Inside a robot's fingertip, a piece links the last joint to the soft pad. Origin on that joint's axis; z toward the tip, −y toward the pad.
- Hinge: a 3 mm pin, in bushes that this piece holds. The finger's 6 mm wide bone stands in the middle; outer cheeks leave 11.2 mm. Travel 93°.
- A rod 2 mm thick, in the bone's middle, works the tip through a 2 mm pin at y −3.83, z 3.21.
- Touch sensor: 7.6 × 26 mm, backed by a flat at y −2, from z 17.5 to 43.5.
- A plastic cap with the pad slides on from the tip. Two M1.6 screws at z 10.3, one from each side, locate it. Inside, the cap is 10.96 mm wide up to z 17, from y −5 (−5.6 below z 4) to 4.3.
- Loads: 10 N on the pad at z 33, which puts 105 N on the rod; a knock of 50 N at the end.
- Quantity: 2,000 a year.

The piece is a fork at the joint and a tongue toward the tip. The fork is 10.8 mm wide with a gap of 6.2 mm, so it has 0.1 mm a side on the bone and 0.2 mm to the cheeks. Each prong is 2.3 mm thick, the length of a flanged bronze bush. A boss in front holds the rod's pin in a reamed hole across both prongs.

The tongue is as wide as the sensor, 7.6 mm, and 3.2 mm thick. A 50 N knock at its end acts 26 mm from its root and bends it at about 100 MPa, well inside 7075-T6. Its flat front backs the sensor over nearly its full length, so pressure on the pad is measured and not lost in bending.

Tapped holes 3.7 mm deep lie in the solid part between fork and tongue. There the screws seat on metal, and only their heads hold the cap.

It is milled from bar; the whole side outline is one profile.

The model, in FreeCAD:

```python
"""Tip core. Its origin is the last joint's axis; the tongue carries the touch sensor."""

import math
import FreeCAD as App
import Part
from FreeCAD import Vector

DOWEL_D = 2
BUSH_D = 4.6
FLANGE_T = 0.4
FLANGE_SEAT = 5.6
LEAD_IN = 0.2
HORN_R, HORN_START, HORN_BOSS = 5, 40, 1.7  # the rod's pin in the tip, in front of the joint's axis
CORE_W, CORE_GAP, CORE_SLOT, CORE_NECK = 10.8, 6.2, 8.4, 15
TIP_SCREW_D = 1.6
TIP_SCREW_Z = 10.3
TIP_SCREW_TAP = 3.7
TONGUE_W = 7.6
TONGUE_Y = (-2, 1.2)
TIPS = {
    "finger": dict(tongue=43.5),
    "thumb": dict(tongue=35.5)}


def polar(r, angle, about=(0, 0)):
    return about[0] + r * math.cos(math.radians(angle)), about[1] + r * math.sin(math.radians(angle))


def heading(a, b):
    return math.degrees(math.atan2(b[1] - a[1], b[0] - a[0]))


def belt(*circles):
    """The face inside a belt laid anticlockwise round circles (y, z, r); it passes outside one of negative radius, and 0 is a corner."""
    runs = []
    for (*a, ra), (*b, rb) in zip(circles, circles[1:] + circles[:1]):
        out = heading(a, b) - math.degrees(math.acos((ra - rb) / math.dist(a, b)))
        runs.append((polar(ra, out, a), polar(rb, out, b), out))
    edges = []
    for (*centre, r), before, run in zip(circles, runs[-1:] + runs, runs):
        start, end = Vector(0, *run[0]), Vector(0, *run[1])
        if r:
            turn = (run[2] - before[2]) % 360 - 360 * (r < 0)
            middle = Vector(0, *polar(r, before[2] + turn / 2, centre))
            edges.append(Part.Arc(Vector(0, *before[1]), middle, start).toShape())
        edges.append(Part.LineSegment(start, end).toShape())
    return Part.Face(Part.Wire(edges))


def across(face, wide):
    """A face drawn as (y, z), so wide about the middle."""
    return face.translated(Vector(-wide / 2, 0, 0)).extrude(Vector(wide, 0, 0))


def peg(d, start, end, d_end=None):
    """A cylinder, or a cone, between two points."""
    start = Vector(*start)
    way = Vector(*end) - start
    if d_end is None:
        return Part.makeCylinder(d / 2, way.Length, start, way)
    return Part.makeCone(d / 2, d_end / 2, way.Length, start, way)


def reamed(d, at, wide):
    """A cross hole through a part so wide, with a lead-in on its +X side."""
    hole = peg(d, (-wide / 2, *at), (wide / 2 - LEAD_IN, *at))
    lead_in = peg(d, (wide / 2 - LEAD_IN, *at), (wide / 2, *at), d + 2 * LEAD_IN)
    return hole.fuse(lead_in)


def bush_seats(wide):
    """The cross hole for two flanged bushes in a part so wide."""
    floor = wide / 2 - FLANGE_T
    bore = peg(BUSH_D, (-wide / 2, 0, 0), (wide / 2, 0, 0))
    seats = [peg(FLANGE_SEAT, (way * floor, 0, 0), (way * wide / 2, 0, 0)) for way in (-1, 1)]
    return bore.multiFuse(seats)


HORN = polar(HORN_R, 180 - HORN_START)
kind = "finger"

tip = TIPS[kind]
side = belt((0, 0, 4), (2.8, CORE_NECK - 1.5, 1), (TONGUE_Y[1] + 2.1, CORE_NECK + 2.4, -2.1), (TONGUE_Y[1] - 3, tip["tongue"] - 6, 3), (TONGUE_Y[0] + 0.8, tip["tongue"] - 0.8, 0.8),
            (TONGUE_Y[0] - 2.1, CORE_NECK + 1, -2.1), (-3, CORE_NECK - 2.5, 1), (*HORN, HORN_BOSS))
core = across(side, CORE_W).common(Part.makeBox(12, 12, CORE_NECK + 3, Vector(-6, -6, -6)))
core = core.fuse(across(side, TONGUE_W)).removeSplitter()
core = core.cut(Part.makeBox(CORE_GAP, 12, CORE_SLOT + 9, Vector(-CORE_GAP / 2, -6, -9)))
core = core.cut(bush_seats(CORE_W))
core = core.cut(reamed(DOWEL_D, HORN, CORE_W))
for way in (-1, 1):
    core = core.cut(peg(TIP_SCREW_D, (way * CORE_W / 2, 0, TIP_SCREW_Z), (way * (CORE_W / 2 - TIP_SCREW_TAP), 0, TIP_SCREW_Z)))

result = core.removeSplitter()
Part.show(result)
```
